Two of these side plates, one turned 180° to the other, hold a robot arm's shoulder. Use one design for both: 20 a year.

Datum: outer face; x from the turret's middle, z from the bench.
- Floor: top at z 37, slots 12.3 × 5.3 mm at x ±36; M4 screws at x ±45, z 48. Its Ø50 hub, 25.5 mm inward, rises to z 60.
- Shoulder shaft: Ø7.98 at x 0, z 142. The arm's bearing ring begins 8 mm inward; touch it only within Ø10.5. Belts load the shaft with up to 320 N.
- Belt drives, each sliding 5 mm vertically: a servo case 40.4 × 20 mm, upright, centred on (31, 90); a Ø22 bearing boss at (−31, 80); M4 clamp bolts at x ±47, z 63 and 101.
- Three leads cross inward at (9.5, 88), past a running belt, to 21 mm depth.
- Shell roof at z 149.6.

It is a flat plate loaded in its own plane, so I print it solid in PETG, lying on its outer face. The layers then run with the load, and every boss points up.

At 5 mm thick, the narrowest section between the openings has about 38 mm of width left. All 320 N on one plate gives 320 / (38 × 5) = 1.7 MPa, so the openings can be generous.

The shaft's bore is reamed to 8 mm. A cone lengthens it from 5 to 8 mm and ends at Ø10.5, so it presses on the bearing's inner ring only. Openings for servo, boss and bolts are lengthened by the 5 mm of belt travel. A 30 mm arch clears the hub, with a 24 mm cable door above it.

A duct with a 12 mm bore, 21 mm long, takes the leads past the belt. A window shows the belts, to check their tension. Tenons locate the foot, and two screws hold it.

The part in build123d (millimetres):

```python
"""Upright. x and y are the turret's x and z; z points inward from the outer face."""

from build123d import *

SHOULDER_Z = 142
WALL = 2.4
GAP = 0.5  # between printed faces that move past each other
FIT = 0.3  # on the diameter of a printed pocket
LEAD_IN = 0.4
CLEAR = {2: 2.4, 2.2: 2.6, 2.9: 3.4, 3: 3.4, 4: 4.5, 8: 8.4}  # ISO 273 clearance holes
B688 = (8, 16, 5)
SPACER_D = 10.5
STANDARD = dict(length=40.4, width=20, up=10, down=26.7, axis=10.1, ears=54.5, pitch=49.5, across=10, hole=4.4,
                boss=13, boss_h=1.6, spline=5.9, teeth=25, spline_h=3.8, screw=3)
SERVOS = {
    "standard": STANDARD,
    "low": STANDARD | dict(down=16),
    "mini": STANDARD | dict(length=32.4, width=16.8, up=9, down=22, axis=8.4, ears=44.5, pitch=39.5, across=0, hole=3.4),
    "micro": dict(length=22.8, width=12.2, up=6.8, down=15.9, axis=6.1, ears=32.3, pitch=27.8, across=0, hole=2,
                  boss=11.6, boss_h=4, spline=4.8, teeth=21, spline_h=3, screw=2),
}
LEAD_NOTCH = 5  # for the lead at the end of a servo's case
FLOOR_Z = (33, 37)
TOP_Z = 152
UPRIGHT_Y, UPRIGHT_T = 25.5, 5
UPRIGHT_EDGE = [(52, FLOOR_Z[1]), (52, 106), (44, 124), (12, TOP_Z - WALL)]
ARCH, CABLE_DOOR, TENON_X, TENON = (30, 61.5), (24, 79), 36, (12, 3.5)  # widths and heights
LUG_SCREW = (45, 48)
WINDOW_AT, WINDOW = (-12, 110), (24, 20)
DUCT_AT, DUCT_D, DUCT_BORE, DUCT_END_Y = (9.5, 88), 15, 12, 4.5  # takes the arm's leads past the relay belt
SERVO_X, SERVO_Z, SERVO_SLIDE = 31, 80, 5  # the middle and the length of a belt servo's travel: 3.5 to slip the belt on, 1.5 to take it up
TIES = [(17, 16), (-21, 16)]
PLATE_BOSS = (22, 4.5)
ARM_HALF = 17.5
UP = (Align.CENTER, Align.CENTER, Align.MIN)
CUT = Mode.SUBTRACT


def barrel(d, z0, z1, mode=Mode.ADD):
    """A boss or a bore between two heights, at the current locations."""
    with Locations((0, 0, min(z0, z1))):
        Cylinder(d / 2, abs(z1 - z0), align=UP, mode=mode)


def seat(d, mouth, floor):
    """A bore with a lead-in chamfer at its mouth."""
    barrel(d, mouth, floor, CUT)
    with Locations(Location((0, 0, mouth), (180 if floor < mouth else 0, 0, 0))):
        Cone(d / 2 + LEAD_IN, d / 2, LEAD_IN, align=UP, mode=CUT)


def case_middle(kind):
    return SERVOS[kind]["axis"] - SERVOS[kind]["length"] / 2


servo, opposite = Pos(SERVO_X, SERVO_Z) * Rot(0, 0, -90), Pos(-SERVO_X, SERVO_Z) * Rot(0, 0, -90)
with BuildPart() as upright:
    with BuildSketch() as plate:
        Polygon(*UPRIGHT_EDGE, *[(-x, y) for x, y in UPRIGHT_EDGE[::-1]], align=None)
        with Locations((-TENON_X, FLOOR_Z[1]), (TENON_X, FLOOR_Z[1])):
            Rectangle(TENON[0], 2 * TENON[1])
        chamfer(plate.vertices().group_by(Axis.Y)[0], 1)
        with Locations((0, FLOOR_Z[1])):  # arch over the hub, and the cables' way
            for (width, top), corner in ((ARCH, 1), (CABLE_DOOR, 6)):
                RectangleRounded(width, 2 * (top - FLOOR_Z[1]), corner, mode=CUT)
        with Locations(WINDOW_AT):  # shows the belts, to check their tension
            RectangleRounded(*WINDOW, 8, mode=CUT)
        with Locations(servo * Pos(case_middle("standard"), 0)):  # both drives slide in these to tension their belts
            RectangleRounded(STANDARD["length"] + SERVO_SLIDE + 2 * GAP, STANDARD["width"] + 2 * GAP, 1, mode=CUT)
        with Locations(servo * Pos(STANDARD["axis"] + SERVO_SLIDE / 2, 0)):  # lets the servo's lead through
            Rectangle(LEAD_NOTCH, LEAD_NOTCH, mode=CUT)
        with Locations(opposite):
            SlotCenterToCenter(SERVO_SLIDE, PLATE_BOSS[0] + 2 * FIT, mode=CUT)
        with Locations(*[place * Pos(x, side * y) for place, side in ((servo, 1), (opposite, -1)) for x, y in TIES]):
            SlotCenterToCenter(SERVO_SLIDE, CLEAR[4], mode=CUT)
    extrude(amount=UPRIGHT_T)
    with Locations(DUCT_AT):
        barrel(DUCT_D, 0, UPRIGHT_Y - DUCT_END_Y)
        seat(DUCT_BORE, 0, UPRIGHT_Y - DUCT_END_Y)
    with Locations((0, SHOULDER_Z)):
        with Locations((0, 0, UPRIGHT_T)):  # bears on the inner ring of the arm's bearing
            Cone(7.5, SPACER_D / 2, UPRIGHT_Y - UPRIGHT_T - ARM_HALF, align=UP)
        seat(B688[0], 0, UPRIGHT_Y - ARM_HALF)
    with Locations((-LUG_SCREW[0], LUG_SCREW[1]), LUG_SCREW):
        Hole(CLEAR[4] / 2)

result = upright.part
```
